This body guides the jaws of a pneumatic gripper and closes its cylinder from below. Datum: finger plane z 0, gripper centre; mm.
- Two jaws, 12 wide, 17.5 over three ribs a side (z 7.6, 10.9, 14.2; tips 1, flanks 15°), top z 16, sliding out to x ±35.
- Wedge: head 23.5x9.5, top z 16.1; sealed stem 8.96; moves 7 down.
- Spring, 20 outside, 15.2 inside, standing at z 19.
- Piston hub stops at z 33, its oval rim at z 38.5.
- Upper housing ("spring housing" in the program), 52x36, joint z 40, step 32.8 long to z 35.2, oval bore 30x25, M3 screws on 21x30, two centring sleeves, 6 outside, at x ±21, y 13.5.
- Cover plate 18x27, top z 1.8.
- M4 mounting screws on 42x27, or two from the port face, 42 apart at z 22.
- Air: M5 side ports 31 apart, base passages 42 apart.
- M8 switches at x ±29, tips z 16.7, over cams in the jaws. Their clamps, 22x11, sit at x ±25, z 31.2, each on two M2.5 screws 16 apart.
- 4 mm magnetic switches in the port face, x ±2.6.
- 1,100 N on one jaw; 6.5 bar; light arm load; 2,000 yearly.

The arm carries this body, so it should be light, yet hardened jaws slide in it. I mill it from 7075-T6 and hard anodise it.

The guide block is 76 long, so the jaws stay inside it at full opening. The ribbed channel runs right through with one section and can be broached. It has 0.1 play beside the jaws, so only the rib flanks carry them.

Above the channel, a 14.2 boss rises to z 33. It guides the stem over 16.4 including the seal groove, centres the spring and stops the piston hub. The spring stands round it in a 22.4 well.

The recess for the upper housing's step has its floor at z 35, 0.2 below the step, so the faces at z 40 bear. An oval spigot inside the recess carries the joint's seal. The cylinder block is only 52 long, which leaves shoulders through which the M8 switches look down at the jaws.

The model, in build123d:

```python
"""Housing."""

from math import radians, tan
from build123d import *

LENGTH, WIDTH, BLOCK_LENGTH = 76, 36, 52
FACE_Z, SHOULDER_Z, STEP_Z, JOINT_Z, BASE_Z = 1, 25, 35, 40, 58
CORNER_X, CORNER_Y = 6, 3
BEVEL_HEIGHT, BEVEL_ANGLE = 3.2, 45
RECESS_LENGTH = 33
EDGE, LEAD_IN = 0.2, 0.3
FLUTE_WIDTH, FLUTE_ANGLE, FLUTE_R = 9, 30, 4
LABEL_X = -18.8
LABEL_Z = 10.5
LABEL_LENGTH = 25
LABEL_HEIGHT = 9
LABEL_T = 0.2
PITCH = {2: 0.4, 2.5: 0.45, 3: 0.5, 4: 0.7, 5: 0.8}
DRILL_POINT = 140
JAW_WIDTH, RIB_SPAN, RIB_TIP, RIB_ANGLE = 12, 17.5, 1, 15
RIB_Z, RIB_PITCH, RIB_COUNT = 7.6, 3.3, 3
RIB_LEVELS = [RIB_Z + i * RIB_PITCH for i in range(RIB_COUNT)]
SIDE_PLAY = 0.1
JAW_HEIGHT = 16
CHANNEL_Z = JAW_HEIGHT + SIDE_PLAY
STEM_D = 9
WEDGE_ROOM_LENGTH, WEDGE_ROOM_WIDTH, WEDGE_ROOM_R, WEDGE_ROOM_Z = 33, 10.5, 3.5, 16.6
GUIDE_D, GUIDE_Z = 14.2, 33  # this boss guides the stem, centres the spring and stops the piston
BORE_LENGTH = 30
BORE_WIDTH = 25
FLOOR_Z = 24.5
SPIGOT_Z, SPIGOT_PLAY, POCKET_INSET = 38, 0.1, 1.2  # the cover seal is stretched round this spigot
SPIGOT_LEAD_IN, SPIGOT_ANGLE = 0.5, 30
WELL_D, WELL_Z = 22.4, 19  # the spring stands in it
STEM_SEAL_Z = 25
STEM_GROOVE_WIDTH = 2
STEM_GROOVE_D = 11.5
STATIC_GLAND = 0.75
PASSAGE_GLAND_D = 4.6
MOUNT_X = 21
MOUNT_Y = 13.5
MOUNT_HOLE_D = 4.3  # ISO 273 fine for M4, and within the core of M5-6H
SEAT_SPOTS = [(-MOUNT_X, -MOUNT_Y), (MOUNT_X, MOUNT_Y)]
PLAIN_SPOTS = [(MOUNT_X, -MOUNT_Y), (-MOUNT_X, MOUNT_Y)]
MOUNT_SPOTS = SEAT_SPOTS + PLAIN_SPOTS
SEAT_D, SEAT_DEPTH = 8, 2.5
COUNTERBORE_D = 7.5
MOUNT_COUNTERBORE, SIDE_COUNTERBORE, SIDE_SEAT_DEPTH = 13, 13, 2
SIDE_Z, SIDE_HOLE_D = 22, 4.5
SIDE_SPOTS = [(-MOUNT_X, SIDE_Z), (MOUNT_X, SIDE_Z)]
SLEEVE_D = 6
SLEEVE_SPOTS = [(-MOUNT_X, MOUNT_Y), (MOUNT_X, MOUNT_Y)]  # both on the far side: the spring housing seats one way round only
DUST_SPOTS, DUST_M, DUST_THREAD, DUST_DRILL = [(-11.3, 16.5), (11.3, 16.5)], 2.5, 5, 6.5  # for the optional dust cover
COVER_SCREW_X = 10.5
COVER_SCREW_Y = 15
COVER_SCREW_SPOTS = [(i * COVER_SCREW_X, j * COVER_SCREW_Y) for i, j in ((-1, -1), (1, -1), (1, 1), (-1, 1))]
COVER_M = 3
COVER_THREAD = 7
COVER_DRILL = 8.5
GROOVE_XS, GROOVE_Y, GROOVE_D, GROOVE_BORE_Z = (-2.6, 2.6), -16.4, 4.2, 14
GROOVE_MOUTH, GROOVE_MOUTH_DEPTH, GROOVE_END_R, GROOVE_END_Z = 3.4, 3, 1.5, 12.6
PORT_X, PORT_Z, PORT_M, PORT_THREAD, PORT_DRILL = 15.5, 30, 5, 5.3, 6.6
PORT_SPOTS = [(-PORT_X, PORT_Z), (PORT_X, PORT_Z)]
PASSAGE_X = 21
SMALL_PORT_M = 3
SMALL_PORT_THREAD = 4
PASSAGE_SPOTS = [(-PASSAGE_X, 0), (PASSAGE_X, 0)]
PASSAGE_D, PORT_WAY_X, PORT_WAY_Z = 2, 16.3, 29.4  # straight on from each side port
CROSSING_Y = -3.5  # here a base passage meets that way, within four diameters of the port's floor and in reach of a deburring tool
PORT_WAY_SPOTS, PORT_WAY_DEPTH = [(-PORT_WAY_X, PORT_WAY_Z), (PORT_WAY_X, PORT_WAY_Z)], WIDTH / 2 + CROSSING_Y + 1
CROSS_D = 1.6
CROSS_DRILLINGS = [  # mouth and end: each base passage to its side port's way, and the side port at +X to the room under the piston
    *[((s * PASSAGE_X, 0, JOINT_Z - STATIC_GLAND), (s * PORT_WAY_X, CROSSING_Y, PORT_WAY_Z)) for s in (-1, 1)],
    ((PORT_X + 1.1, -WIDTH / 2, PORT_Z), (11.5, -3.5, PORT_Z)),
]
PURGE_X, PURGE_Z = 13.5, 22
GREASE_Z = 8.2
SENSOR_X = 29
SENSOR_BORE_D = 8.2
SENSOR_SPOTS = [(-SENSOR_X, 0), (SENSOR_X, 0)]
SENSOR_STOP_Z, SENSOR_WINDOW_D = 16.7, 6.5  # a switch of 1.5 range stands on this ledge, 0.8 above the cam's nose and 2.4 above its foot
CLAMP_Z = 31.2
CLAMP_BASE_T = 4
CLAMP_POCKET_WIDTH, CLAMP_POCKET_HEIGHT, CLAMP_POCKET_R = 26, 11.5, 3
CLAMP_POCKET_X = SENSOR_X - CLAMP_BASE_T
CLAMP_SCREW_YS = (-8, 8)
CLAMP_M = 2.5
CLAMP_THREAD = 6.1
CLAMP_DRILL = 6.9
PLATE_LENGTH, PLATE_WIDTH, PLATE_R, PLATE_Z = 18, 27, 2, 0.3
PLATE_T, PLATE_PLAY = 1.5, 0.25
PLATE_SEAT_Z = PLATE_Z + PLATE_T
PLATE_SPOTS = [(i * 5, j * 10.2) for i, j in ((-1, -1), (1, -1), (1, 1), (-1, 1))]
PLATE_M = 2
PLATE_THREAD = 4.2
PLATE_DRILL = 4.9
UP = (0, 0, 1)
STANDING = (Align.CENTER, Align.CENTER, Align.MIN)


def level(z, spots, out=1):
    """Places (x, y) on a level face that looks up (1) or down (-1)."""
    return [Plane((x, y, z), z_dir=(0, 0, out)).location for x, y in spots]


def flank(spots, out=-1, y=WIDTH / 2):
    """Places (x, z) on the port face (-1) or the far face (1)."""
    return [Plane((x, out * y, z), z_dir=(0, out, 0)).location for x, z in spots]


def ends(x, spots):
    """Places (y, z) on both end faces."""
    return [Plane((s * x, y, z), z_dir=(s, 0, 0)).location for s in (-1, 1) for y, z in spots]


def turned(profile):
    """A solid of revolution about Z from (radius, z) corners."""
    return Solid.revolve(Face(Wire.make_polygon([(r, 0, z) for r, z in profile])), 360, Axis.Z)


def point_length(d):
    return d / 2 / tan(radians(DRILL_POINT / 2))


def holes(places, d, depth, mouth=0.0, pointed=False):
    """Holes with a chamfered mouth and a flat or drilled bottom."""
    rim = [(d / 2 + mouth, 0), (d / 2, -mouth)] if mouth else [(d / 2, 0)]
    with Locations(*places):
        add(turned([(0, 0), *rim, (d / 2, -depth), (0, -depth - pointed * point_length(d))]), mode=Mode.SUBTRACT)


def tapped(places, m, thread, drill, mouth=LEAD_IN, pointed=True):
    holes(places, m - PITCH[m], drill, pointed=pointed)
    holes(places, m, thread, mouth)


def drillings(lines):
    """Slanted holes; each starts a diameter before its mouth, so that no lip stands in the drill's way."""
    for mouth, end in lines:
        way = Vector(mouth) - Vector(end)
        holes([Plane(mouth, z_dir=way).offset(CROSS_D).location], CROSS_D, way.length + CROSS_D, pointed=True)


def oval(z, grow=0.0):
    """The cylinder's section at height z, grown on all sides."""
    with BuildSketch(Plane.XY.offset(z)) as section:
        SlotOverall(BORE_LENGTH + 2 * grow, BORE_WIDTH + 2 * grow)
    return section.sketch


def guide_outline(side_play, flank_play):
    """Corners (y, z) of the ribbed section: the channel's with side play, the jaw's with flank play."""
    root, tip = JAW_WIDTH / 2 + side_play, RIB_SPAN / 2 + side_play

    def half(y):
        return RIB_TIP / 2 - flank_play + (RIB_SPAN / 2 - y) * tan(radians(RIB_ANGLE))

    side = [(root, 0)]
    for z in RIB_LEVELS:
        side += [(root, z - half(root)), (tip, z - half(tip)), (tip, z + half(tip)), (root, z + half(root))]
    side.append((root, JAW_HEIGHT + side_play))
    return side + [(-y, z) for y, z in reversed(side)]


def guide_plan():
    """Corners (x, y) of the guide block."""
    x, y = LENGTH / 2, WIDTH / 2
    end = [(x - CORNER_X, -y), (x, CORNER_Y - y), (x, y - CORNER_Y), (x - CORNER_X, y)]
    return end + [(-a, -b) for a, b in end]


def flutes(z):
    """The rounded vees in both end faces that clear the inductive switches."""
    x, y = BLOCK_LENGTH / 2, FLUTE_WIDTH / 2
    depth = y * tan(radians(FLUTE_ANGLE))
    with BuildSketch(Plane.XY.offset(z)) as vees:
        Polygon((x - depth, 0), (x + depth, -2 * y), (x + depth, 2 * y), align=None)
        fillet(vees.vertices().sort_by(Axis.X)[0], FLUTE_R)
        mirror(about=Plane.YZ)
    return vees.sketch


def sensor_grooves():
    """Both C-grooves with their broken edges; they run through housing and spring housing."""
    with BuildPart() as grooves:
        for width, depth, taper in ((GROOVE_MOUTH, GROOVE_MOUTH_DEPTH, 0), (GROOVE_MOUTH + 2 * EDGE, 1.5 * EDGE, 45)):
            with BuildSketch(Plane.XZ.offset(WIDTH / 2)):
                with Locations(*[(x, (GROOVE_END_Z + BASE_Z + 1) / 2) for x in GROOVE_XS]):
                    SlotCenterToCenter(BASE_Z + 1 - GROOVE_END_Z, width, rotation=90)
            extrude(amount=-depth, taper=taper)
        fillet(grooves.edges().group_by(Axis.Y)[-1], GROOVE_END_R)
        with Locations(*[(x, GROOVE_Y) for x in GROOVE_XS]):
            add(turned([(0, BASE_Z), (GROOVE_D / 2, BASE_Z), (GROOVE_D / 2, GROOVE_BORE_Z), (0, GROOVE_BORE_Z - point_length(GROOVE_D))]))
    return grooves.part


def on_flanks(edges):
    return edges.filter_by(lambda e: abs(abs(e.center().Y) - WIDTH / 2) < 1e-6)


with BuildPart() as housing:
    # Guide block and cylinder block, with the recess for the spring housing's step
    with BuildSketch(Plane.XY.offset(FACE_Z)):
        Polygon(*guide_plan(), align=None)
    extrude(amount=SHOULDER_Z - FACE_Z)
    with Locations((0, 0, SHOULDER_Z)):
        Box(BLOCK_LENGTH, WIDTH, JOINT_Z - SHOULDER_Z, align=STANDING)
    with Locations((0, 0, STEP_Z)):
        Box(RECESS_LENGTH, WIDTH, JOINT_Z - STEP_Z, align=STANDING, mode=Mode.SUBTRACT)
    seam = housing.edges().filter_by_position(Axis.Z, STEP_Z, JOINT_Z)
    shoulders = housing.edges().filter_by_position(Axis.Z, SHOULDER_Z, SHOULDER_Z).filter_by(lambda e: abs(e.center().X) > BLOCK_LENGTH / 2 + EDGE)
    uprights = housing.edges().filter_by(Axis.Z).filter_by_position(Axis.Z, SHOULDER_Z, STEP_Z)
    chamfer(on_flanks(seam) + seam.group_by(Axis.X)[0] + seam.group_by(Axis.X)[-1] + shoulders + uprights, EDGE)
    with BuildSketch(Plane.YZ):
        run = BEVEL_HEIGHT / tan(radians(BEVEL_ANGLE))
        Polygon((WIDTH / 2 - run, FACE_Z), (WIDTH / 2, FACE_Z), (WIDTH / 2, FACE_Z + BEVEL_HEIGHT), align=None)
        mirror(about=Plane.YZ)
    extrude(amount=LENGTH / 2, both=True, mode=Mode.SUBTRACT)
    extrude(flutes(SHOULDER_Z), amount=JOINT_Z - SHOULDER_Z, dir=UP, mode=Mode.SUBTRACT)

    # Ribbed channel with its lead-ins, and the room that the wedge draws back into
    with BuildSketch(Plane.YZ):
        Polygon(*guide_outline(SIDE_PLAY, 0), align=None)
    extrude(amount=LENGTH / 2, both=True, mode=Mode.SUBTRACT)
    end_edges = housing.edges().group_by(Axis.X)
    chamfer((end_edges[0] + end_edges[-1]).filter_by(lambda e: abs(e.center().Y) < RIB_SPAN / 2 + EDGE and e.center().Z < CHANNEL_Z + EDGE), LEAD_IN)
    with BuildSketch(Plane.XY.offset(CHANNEL_Z)):
        RectangleRounded(WEDGE_ROOM_LENGTH, WEDGE_ROOM_WIDTH, WEDGE_ROOM_R)
    extrude(amount=WEDGE_ROOM_Z - CHANNEL_Z, mode=Mode.SUBTRACT)

    # Spigot for the cover seal, rod-side room with the spring's well, stem guide with its seal groove
    extrude(oval(STEP_Z, -SPIGOT_PLAY), amount=SPIGOT_Z - SPIGOT_LEAD_IN - STEP_Z)
    extrude(oval(SPIGOT_Z - SPIGOT_LEAD_IN, -SPIGOT_PLAY), amount=SPIGOT_LEAD_IN, taper=SPIGOT_ANGLE)
    extrude(oval(FLOOR_Z, -POCKET_INSET), amount=SPIGOT_Z - FLOOR_Z, mode=Mode.SUBTRACT)
    holes(level(FLOOR_Z, [(0, 0)]), WELL_D, FLOOR_Z - WELL_Z)
    with Locations((0, 0, WELL_Z)):
        Cylinder(GUIDE_D / 2, GUIDE_Z - WELL_Z, align=STANDING)
    chamfer(housing.edges().filter_by(GeomType.CIRCLE).filter_by_position(Axis.Z, GUIDE_Z, GUIDE_Z), LEAD_IN)
    holes(level(GUIDE_Z, [(0, 0)]) + level(WEDGE_ROOM_Z, [(0, 0)], -1), STEM_D, GUIDE_Z - WEDGE_ROOM_Z, LEAD_IN)
    with Locations((0, 0, STEM_SEAL_Z)):
        Cylinder(STEM_GROOVE_D / 2, STEM_GROOVE_WIDTH, mode=Mode.SUBTRACT)

    # Mounting holes from the jaw side and from the port face
    holes(level(JOINT_Z, MOUNT_SPOTS), MOUNT_HOLE_D, JOINT_Z, LEAD_IN)
    holes(level(FACE_Z, MOUNT_SPOTS, -1), COUNTERBORE_D, MOUNT_COUNTERBORE)
    holes(level(JOINT_Z, SLEEVE_SPOTS), SLEEVE_D, SEAT_DEPTH, LEAD_IN)
    holes(flank(SIDE_SPOTS), SIDE_HOLE_D, WIDTH)
    holes(flank(SIDE_SPOTS), COUNTERBORE_D, SIDE_COUNTERBORE, EDGE)
    holes(flank(SIDE_SPOTS, 1), SEAT_D, SIDE_SEAT_DEPTH, EDGE)

    # Pocket of the cover plate
    with BuildSketch(Plane.XY.offset(FACE_Z)):
        RectangleRounded(PLATE_LENGTH + 2 * PLATE_PLAY, PLATE_WIDTH + 2 * PLATE_PLAY, PLATE_R + PLATE_PLAY)
    extrude(amount=PLATE_SEAT_Z - FACE_Z, mode=Mode.SUBTRACT)

    # Threads for spring housing, cover plate and dust cover
    tapped(level(STEP_Z, COVER_SCREW_SPOTS), COVER_M, COVER_THREAD, COVER_DRILL)
    tapped(level(PLATE_SEAT_Z, PLATE_SPOTS, -1), PLATE_M, PLATE_THREAD, PLATE_DRILL, EDGE)
    tapped(ends(LENGTH / 2, DUST_SPOTS), DUST_M, DUST_THREAD, DUST_DRILL, EDGE)

    # Working air
    tapped(flank(PORT_SPOTS), PORT_M, PORT_THREAD, PORT_DRILL, pointed=False)
    holes(flank(PORT_WAY_SPOTS), PASSAGE_D, PORT_WAY_DEPTH, pointed=True)
    holes(level(JOINT_Z, PASSAGE_SPOTS), PASSAGE_GLAND_D, STATIC_GLAND)
    drillings(CROSS_DRILLINGS)

    # Purge air to the wedge room, grease to the guide
    tapped(flank([(PURGE_X, PURGE_Z)]), SMALL_PORT_M, SMALL_PORT_THREAD, WIDTH / 2 + PASSAGE_D)
    holes(level(WEDGE_ROOM_Z, [(PURGE_X, 0)], -1), PASSAGE_D, PURGE_Z - WEDGE_ROOM_Z, pointed=True)
    tapped(flank([(0, GREASE_Z)]) + flank([(0, GREASE_Z)], 1), PORT_M, PORT_THREAD, PORT_DRILL, EDGE)
    holes(flank([(0, GREASE_Z)]), PASSAGE_D, WIDTH)

    # Switch bores with their depth stops, clamp pockets, C-grooves
    holes(level(SHOULDER_Z, SENSOR_SPOTS), SENSOR_BORE_D, SHOULDER_Z - SENSOR_STOP_Z)
    holes(level(SHOULDER_Z, SENSOR_SPOTS), SENSOR_WINDOW_D, SHOULDER_Z - CHANNEL_Z)
    with BuildSketch(*[Plane((s * CLAMP_POCKET_X, 0, CLAMP_Z), x_dir=(0, 1, 0), z_dir=(s, 0, 0)) for s in (-1, 1)]):
        RectangleRounded(CLAMP_POCKET_WIDTH, CLAMP_POCKET_HEIGHT, CLAMP_POCKET_R)
    extrude(amount=BLOCK_LENGTH / 2 - CLAMP_POCKET_X, mode=Mode.SUBTRACT)
    tapped(ends(CLAMP_POCKET_X, [(y, CLAMP_Z) for y in CLAMP_SCREW_YS]), CLAMP_M, CLAMP_THREAD, CLAMP_DRILL)
    add(sensor_grooves(), mode=Mode.SUBTRACT)

    # Recess of the type plate
    with BuildSketch(Plane.XZ.offset(WIDTH / 2)):
        with Locations((LABEL_X, LABEL_Z)):
            SlotOverall(LABEL_LENGTH, LABEL_HEIGHT)
    extrude(amount=-LABEL_T, mode=Mode.SUBTRACT)

result = housing.part
```
